Please design the body that carries everything on a two-shell model grab. The datum is midway between the shell hinges; Z is up, and the hinges run along Y at x = ±3.4, z = 0.

- **Hinges:** each shell's carrier has two lugs, 3.4 mm round, between y = ±3.09 and ±4.29. They turn on 1.5 mm tubular rivets with a grip of 4.2 mm, 0.1 mm of it play.
- **Stop:** the carrier is a 3.8 mm round bar, 2.7 mm outboard of its hinge and 3 mm below when shut. Stop it 5° past shut.
- **Rams:** eyes 1.5 mm thick and 3.2 mm round, on 1.5 mm pins with a peened 1 mm tenon, at x = ±4.7, z = 25.
- **Rotator:** a knurled steel spigot, 1.4 x 5.5 mm, is pressed in from above. The head's underside is at z = 28.85.

Pull 10 N; keep it light. Painted, 5,000 a year.

Four hinge points, two ram pins and a press fit must keep their places, so all of them are in one zinc die casting. The die's halves form the ram ears and the foot's gap. Three slides form the cheeks, the coves between the gussets and the core.

The shaft is 5.6 mm across and ends at z = 28.7, 0.15 mm under the head. A tapered core, 3.6 mm wide and 14 mm deep, lightens it from below. It stops short of the spigot's hole, which is 1.3 mm wide for a grip on the knurl.

The foot is a cross beam with a cheek at each end. At the hinge the cheeks' inner faces are at ±4.5 mm, clear of the lugs. Bosses run out to ±7.2 mm, as the rivet's grip asks, so each rivet has 2.7 mm of support. The cheeks reach down to z = −4.44, and their flanks are the closing stops.

The ram ears stand 1.9 mm apart, 0.2 mm clear on each side of the eye.

CAD program (CadQuery, mm):

```python
"""Column."""

from math import acos, atan2, cos, hypot, radians, sin, tan
import cadquery as cq

OVERRUN = 5  # past shut, a cross tube meets the cheeks of the foot; so the lips always meet first
EDGE = 0.35  # rounding of cast edges
SMALL_EDGE, END_EDGE = 0.3, 0.2  # on gussets; on the ends of the bosses and the shaft
BLEND = 0.25  # where ears, bosses and gussets join
DRAFT = 1
CORE_DRAFT = 2
DRILL_POINT = 118
LEAD_IN = 0.2  # 90 degree countersink where a pin or a rivet goes in
PIN_HOLE = 1.55  # in the near ear of a fork and in the eye
TENON_HOLE = 1.05
PEEN_D = 1.6  # the peened head, in a countersink
RIVET_SEAT = 1.5
HINGE_X = 3.4
COLUMN_D, COLUMN_TOP = 5.6, 28.7
BEAM_R, BEAM_Z = 2.9, 6.1
SEAM_W, SEAM_T = 0.7, 0.04  # the dressed parting seam along the shaft
CHEEK_IN, CHEEK_OUT = 4.5, 5.8
CHEEK_BOTTOM = -4.3  # the cheeks reach down between the cross tubes, as their closing stop
BOSS_R, BOSS_OUT = 1.5, 7.2
GUSSET_ANGLE, GUSSET_T, GUSSET_REACH, GUSSET_FOOT, GUSSET_TOP = 30, 0.8, 4.7, 8, 18
RAM_X, RAM_Z = 4.7, 25
EAR_R, EAR_ROOT, EAR_IN, EAR_OUT = 1.6, 2, 0.95, 2.35
CORE_D, CORE_DEPTH = 3.6, 14  # cored out from under the beam
SPIGOT_HOLE, SPIGOT_SINK, SPIGOT_DEPTH = 1.3, 1.5, 6.5  # takes the rotator's spigot
TUBE, TUBE_D = (2.7, -3), 3.8  # the cross tube is the carrier's round bar; its middle is given from the hinge, with the shell shut


def slope(angle):
    return tan(radians(angle))


def swung(point, angle):
    """A point of the shell, seen from the hinge, with the shell open by that angle."""
    a = radians(angle)
    return point[0] * cos(a) - point[1] * sin(a), point[0] * sin(a) + point[1] * cos(a)


def tangent(point, centre, radius, side):
    """Where a line from the point touches the circle; side 1 lies anticlockwise from the point."""
    dx, dz = point[0] - centre[0], point[1] - centre[1]
    a = atan2(dz, dx) + side * acos(radius / hypot(dx, dz))
    return centre[0] + radius * cos(a), centre[1] + radius * sin(a)


def sharp_edges(part):
    """The inside corners of a part that aren't rounded yet."""
    solid, found = part.solids().val(), []
    for edge in solid.Edges():
        faces = edge.ancestors(solid, "Face").Faces()
        middle = edge.positionAt(0.5)
        a, b = faces[0].normalAt(middle), faces[-1].normalAt(middle)
        if a.getAngle(b) > radians(8) and solid.isInside(middle + (a - b).normalized() * 0.03):
            found.append(edge)
    return found


def drafted_slab(x, inner, outer, angle=DRAFT):
    """A slab from y = inner to y = outer at that x, which thins along x."""
    reach = 30
    lean = reach * slope(angle)
    return (
        cq.Workplane("XY", origin=(x, 0, 0))
        .polyline([(-reach, inner - lean), (reach, inner + lean), (reach, outer - lean), (-reach, outer + lean)])
        .close()
        .extrude(reach, both=True)
    )


def drill_way(start, along, d, depth, sink):
    """What a twist drill takes out, to that depth at its full diameter, under a 90 degree countersink of the diameter sink."""
    across = cq.Vector(1, 0, 0)
    return (
        cq.Workplane(cq.Plane(start, across, across.cross(along)))
        .polyline([
            (0, -LEAD_IN),
            (sink / 2, -LEAD_IN),
            (sink / 2, 0),
            (d / 2, (sink - d) / 2),
            (d / 2, depth),
            (0, depth + d / 2 / slope(DRILL_POINT / 2)),
        ])
        .close()
        .revolve(360, (0, 0, 0), (0, 1, 0))
    )


def cross_hole(middle, along, half, d):
    """A hole through what is 2 x half wide, with a lead-in where the drill enters."""
    return [(middle - along * half, along, d, 2 * half + 0.5, d + 2 * LEAD_IN)]


def fork_holes(middle, along, half):
    """For a pivot pin that comes in that way: both ears are drilled in line for its tenon, and the near one is then opened out."""
    near, far = middle - along * half, middle + along * half
    return [
        (far, along * -1, TENON_HOLE, 2 * half + 0.5, PEEN_D),
        (near, along, PIN_HOLE, half, PIN_HOLE + 2 * LEAD_IN),
    ]


def make_foot():
    """A round beam with a round-topped cheek, slightly wider at the foot, at each end, and a boss for each hinge rivet. The cheeks' flanks stop the cross tubes."""
    x, z = swung(TUBE, -OVERRUN)
    reach = BEAM_R + TUBE_D / 2
    touch = tangent((HINGE_X + x, z), (0, BEAM_Z), reach, 1)
    out = (touch[0] / reach, (touch[1] - BEAM_Z) / reach)  # square to the flank
    flank = (BEAM_R * out[0], BEAM_Z + BEAM_R * out[1])
    toe = (flank[0] + (flank[1] - CHEEK_BOTTOM) * out[1] / out[0], CHEEK_BOTTOM)
    keel = (0, CHEEK_BOTTOM - toe[0] * slope(CORE_DRAFT))
    lean = HINGE_X * slope(DRAFT)
    gap = [(-2 * HINGE_X, CHEEK_IN + lean), (0, CHEEK_IN - lean), (2 * HINGE_X, CHEEK_IN + lean)]

    foot = (
        cq.Workplane("XZ")
        .moveTo(-flank[0], flank[1])
        .threePointArc((0, BEAM_Z + BEAM_R), flank)
        .lineTo(*toe)
        .lineTo(*keel)
        .lineTo(-toe[0], toe[1])
        .close()
        .extrude(CHEEK_OUT, both=True)
        .edges("|Y").edges(">>Z[1]").fillet(2 * BLEND)
        .faces("|Y").edges().fillet(EDGE)
    )
    bosses = (
        cq.Workplane("XZ")
        .pushPoints([(-HINGE_X, 0), (HINGE_X, 0)])
        .circle(BOSS_R)
        .extrude(BOSS_OUT, both=True)
        .faces("|Y").edges().fillet(END_EDGE)
    )
    foot = foot.union(bosses)
    foot = foot.newObject(sharp_edges(foot)).fillet(BLEND)

    # the gap between the cheeks, drafted both ways from the parting
    beam = cq.Workplane("ZX", origin=(0, 0, BEAM_Z)).circle(BEAM_R + 0.03).extrude(CHEEK_OUT, both=True)
    between = (
        cq.Workplane("XY", origin=(0, 0, BEAM_Z + 0.5))
        .polyline([(x, -y) for x, y in gap] + gap[::-1])
        .close()
        .extrude(-2 * BEAM_Z)
        .cut(beam)
    )
    return foot.cut(between)


def make_gusset():
    return (
        cq.Workplane("YZ")
        .polyline([
            (1, BEAM_Z),
            (GUSSET_REACH, BEAM_Z),
            (GUSSET_REACH, GUSSET_FOOT),
            (COLUMN_D / 2 - 0.3, GUSSET_TOP),
            (1, GUSSET_TOP),
        ])
        .close()
        .extrude(GUSSET_T / 2, both=True)
        .faces("|X").edges()
        .filter(lambda e: e.Center().y > COLUMN_D / 2 + 0.2)
        .fillet(SMALL_EDGE)
    )


def make_ram_ear():
    left, right = (0.5, RAM_Z + EAR_ROOT), (0.5, RAM_Z - EAR_ROOT)
    a, b = tangent(left, (RAM_X, RAM_Z), EAR_R, -1), tangent(right, (RAM_X, RAM_Z), EAR_R, 1)
    return (
        cq.Workplane("XZ")
        .moveTo(*left)
        .lineTo(*a)
        .threePointArc((RAM_X + EAR_R, RAM_Z), b)
        .lineTo(*right)
        .close()
        .extrude(COLUMN_D, both=True)
        .intersect(drafted_slab(RAM_X, EAR_IN, EAR_OUT))
        .faces("<Y or >Y").edges()
        .filter(lambda e: e.Center().x > 1)
        .fillet(EDGE)
    )


def column_holes():
    holes = [(cq.Vector(0, 0, COLUMN_TOP), cq.Vector(0, 0, -1), SPIGOT_HOLE, SPIGOT_DEPTH, SPIGOT_SINK)]
    for side in (-1, 1):
        along = cq.Vector(0, side, 0)
        holes += cross_hole(cq.Vector(side * HINGE_X, 0, 0), along, BOSS_OUT, RIVET_SEAT)
        holes += fork_holes(cq.Vector(side * RAM_X, 0, RAM_Z), along, EAR_OUT)
    return holes


gusset, ear = make_gusset(), make_ram_ear()

shaft = (
    cq.Workplane("XY", origin=(0, 0, BEAM_Z))
    .circle(COLUMN_D / 2)
    .extrude(COLUMN_TOP - BEAM_Z)
    .faces(">Z").edges().fillet(END_EDGE)
)
column = make_foot().union(shaft)
for half in (0, 180):
    for side in (-1, 1):
        column = column.union(gusset.rotate((0, 0, 0), (0, 0, 1), half + side * GUSSET_ANGLE))
for e in (ear, ear.mirror("XZ")):
    for half in (0, 180):
        column = column.union(e.rotate((0, 0, 0), (0, 0, 1), half))
column = column.newObject([e for e in sharp_edges(column) if e.positionAt(0.5).z > BEAM_Z]).fillet(BLEND)

# seams
seam_y = COLUMN_D / 2 + SEAM_T
seam = (
    cq.Workplane("XY", origin=(0, 0, BEAM_Z))
    .polyline([
        (SEAM_W / 2, seam_y),
        (-SEAM_W / 2, seam_y),
        (-SEAM_W / 2 - 2 * BLEND, seam_y - BLEND),
        (SEAM_W / 2 + 2 * BLEND, seam_y - BLEND),
    ])
    .close()
    .extrude(COLUMN_TOP - BEAM_Z - 2 * END_EDGE)
)
column = column.union(seam).union(seam.rotate((0, 0, 0), (0, 0, 1), 180))

core = (
    cq.Workplane("XY", origin=(0, 0, BEAM_Z - BEAM_R - 0.1))
    .circle(CORE_D / 2)
    .extrude(CORE_DEPTH, taper=CORE_DRAFT)
    .faces(">Z").edges().fillet(1)
)
column = column.cut(core)

for hole in column_holes():
    column = column.cut(drill_way(*hole))

result = column
```
